By hand, often in wet gloves, an operator clamps the tilting pole of a solar panel washer at its pivot. One knob sits on each side of a post that is 78 mm across its flat outer faces. An M8 x 110 hexagon bolt runs through both knobs and the post; its head is 13 mm across flats and 5.3 mm high, and its nut is 6.8 mm high. Either knob must be able to turn its end of the bolt, with about 2 N m. The robot lives outdoors, and 80 knobs are needed a year.

One shape has to serve both the bolt head and the nut, so the knob has a hexagon pocket 13.1 mm across flats and 6 mm deep, with an 8.3 mm hole through it. The bolt sets the thickness: 110 less 78 and the nut leaves 12.6 mm per side, so 12 mm of plastic lies under the hexagon and the total height is 18 mm.

Eight scallops in a 40 mm disc give wet gloves a hold, with their tips rounded to 2.2 mm. A neck of 26 mm lifts the disc 5 mm off the post for the fingertips. The knob turns together with its head or nut, so its neck rubs on the post, which is ASA too, at a mean radius of 9.3 mm. With a friction of 0.2 there when wet, and 0.8 mm of lever for the thread, 2 N m makes the bolt pull about 2 / (0.2 x 0.0093 + 0.0008) = 0.75 kN, which is under 2 MPa on the post. Head and nut bear on a round face of about 11.6 mm, which less the hole is 52 mm2. Under the hexagon it is thus about 15 MPa, so the plastic will settle a little and the knob needs retightening. ASA stands the sun, and a print needs no mould for 80 a year.

The model, in build123d:

```python
"""Star knob."""

from build123d import *

FLATS = {3: 5.5, 4: 7, 5: 8, 6: 10, 8: 13, 16: 24}  # ISO 4032
KNOB_D, KNOB_L, KNOB_LOBES, KNOB_NECK_D, KNOB_NECK, KNOB_POCKET = 40, 18, 8, 26, 5, 6
UP = (Align.CENTER, Align.CENTER, Align.MIN)


def hexagon(flats, low, high):
    with BuildPart() as p:
        with BuildSketch(Plane.XY.offset(low)) as s:
            RegularPolygon(flats / 2, 6, major_radius=False)
        extrude(s.sketch, high - low)
    return p.part


def bore(places, d, depth):
    """Cuts round holes into the piece that is being built, from each place down its z axis."""
    add([p * Solid.make_cylinder(d / 2, depth, Plane.XY.offset(-depth)) for p in places], mode=Mode.SUBTRACT)


with BuildPart() as p:
    with BuildSketch(Plane.XY.offset(KNOB_NECK)) as s:
        Circle(KNOB_D / 2)
        with PolarLocations(KNOB_D / 2 + 3.5, KNOB_LOBES):
            Circle(7, mode=Mode.SUBTRACT)
        fillet(s.vertices(), 2.2)
    extrude(amount=KNOB_L - KNOB_NECK)
    chamfer(p.edges().group_by(Axis.Z)[-1], 1.5)
    Cylinder(KNOB_NECK_D / 2, KNOB_NECK, align=UP)
    add(hexagon(FLATS[8] + 0.1, KNOB_L - KNOB_POCKET, KNOB_L), mode=Mode.SUBTRACT)
    bore([Pos(0, 0, KNOB_L)], 8.3, KNOB_L)

result = p.part
```
